Oil for a saw's hydraulics is poured in through this part, which stands upright in the deck over the tank. Take the deck's top face as datum.

The deck is 10 mm steel plate. Coolant and chips wash over it. Heaped chips can dam the coolant in this corner, at worst up to the rim, 39 mm above the datum. No coolant may get into the oil.

A bought cap closes the part. It has a G3/4 male thread 14 mm long, a sealing shoulder of 36 mm diameter, and a 4 mm dipstick that reaches 400 mm below the shoulder. With its 32 l in, the tank's oil stands about 312 mm below the datum, and the stick must dip into it. The axis is 58 mm from the left wall and 53 mm from the rear wall, both measured to their inner faces.

One for each saw, 400 a year.

Two heights decide this part: the rim that floodwater can reach, and the oil that the dipstick must reach.

- **45 mm above the deck:** the mouth is 6 mm higher than the rim, so a flooded deck spills over before coolant gets in. The dipstick then ends 355 mm below the deck's top, some 43 mm into the oil.
- **55 mm long in all:** the lower end is flush with the deck's underside, so the weld has the plate's full 10 mm to hold.
- **40 mm outside:** after a 1 mm chamfer, the top face is 38 mm across and carries the cap's whole 36 mm shoulder. Beside the thread, 6.8 mm of wall is left for welding.
- **G3/4 right through:** the cap needs only 14 mm, but the bore must be open for oil and dipstick anyway, so the tap simply runs through.

It is turned from S235 bar, which welds readily to the deck, and is painted with the base.

The part in FreeCAD (millimetres):

```python
"""Filler neck. Its lower end is at z = 0, so the deck's top face lies at z = 10.

DECK_Z and FILLER_Z are heights above the floor.
"""

import FreeCAD as App
import Part
from FreeCAD import Vector

EDGE = 1
DECK_Z = (513, 523)
FILLER_D = 40
FILLER_Z = (DECK_Z[0], 568)

G34_D = 26.44

FILLER_NECK = (FILLER_D, FILLER_Z[1] - FILLER_Z[0], G34_D)


def weld_socket(outside, length, thread_d):
    """A socket with a pipe thread, welded into the tank."""
    piece = Part.makeCylinder(outside / 2, length)
    rim = [e for e in piece.Edges
           if isinstance(e.Curve, Part.Circle) and abs(e.CenterOfMass.z - length) < 1e-6]
    piece = piece.makeChamfer(EDGE, rim)
    bore = Part.makeCylinder(thread_d / 2, length + 2, Vector(0, 0, -1))
    return piece.cut(bore)


result = weld_socket(*FILLER_NECK)
Part.show(result)
```
